An operator steers a hanging lifting tool all shift by handles that stick out from its button pods, often in oily gloves. Each handle plugs into a round socket, 24 mm in bore and 18 mm deep, in the edge of a pod. An M5 screw crosses the socket's axis at a right angle, 11 mm inside the pod's outer face, and holds the handle. A hand may pull with 200 N at the very end. A full gloved hand must fit, and thirty pieces are needed a year.

A 32 mm round bar fills a gloved hand, and 146 mm of length leaves room on both sides of it. I turn it from drawn aluminium bar, knurl it against oily gloves and round the free end with an 8 mm radius.

The spigot is 23.96 mm across and 17.5 mm long, so the shoulder seats on the pod before the spigot bottoms in its socket. A 5.5 mm cross hole takes the screw. A 19 mm bore, drilled 150 mm deep from the spigot end, takes out about 0.1 kg and leaves the outer end closed.

The weakest section is the spigot at the cross hole, with a wall of about 2.5 mm. There 200 N on a 157 mm lever gives 31 N m, and with the hole taken off the section the stress is about 56 MPa, far below the alloy's yield.

CAD program (OpenSCAD, mm):

```openscad
// Grip. Knurled all along.

$fn = 96;

CLEAR = 5.5;  // M5
LEAD_IN = 0.5;
RUN_FIT = 0.04;
POD_W = 58;
GRIP_SCREW = [0, 18];
GRIP_D = 32;
GRIP_L = 146;
GRIP_END_R = 8;
GRIP_SPIGOT_D = 24;
GRIP_SPIGOT_L = 17.5;
GRIP_BORE = 19;
GRIP_BORE_L = 150;
eps = 0.01;

GRIP_HOLE_Z = GRIP_SCREW[1] - POD_W / 2;

spigot = GRIP_SPIGOT_D - RUN_FIT;

// The points of an arc about c, from angle a to angle b.
function arc(c, r, a, b, n = 24) =
    [for (i = [0:n]) let (t = a + (b - a) * i / n) c + r * [cos(t), sin(t)]];

// The half section of the turned piece, with its rounded end.
module half_section() {
    polygon(concat(
        [
            [0, -GRIP_SPIGOT_L],
            [spigot / 2 - LEAD_IN, -GRIP_SPIGOT_L],
            [spigot / 2, LEAD_IN - GRIP_SPIGOT_L],
            [spigot / 2, 0],
            [GRIP_D / 2, 0]
        ],
        arc([GRIP_D / 2 - GRIP_END_R, GRIP_L - GRIP_END_R], GRIP_END_R, 0, 90),
        [[0, GRIP_L]]
    ));
}

difference() {
    rotate_extrude() half_section();

    // bore, blind from the spigot end
    translate([0, 0, -GRIP_SPIGOT_L - eps])
        cylinder(d = GRIP_BORE, h = GRIP_BORE_L + eps);

    // screw hole across the spigot
    translate([0, 0, GRIP_HOLE_Z])
        rotate([90, 0, 0])
            cylinder(d = CLEAR, h = 2 * GRIP_D, center = true);
}
```
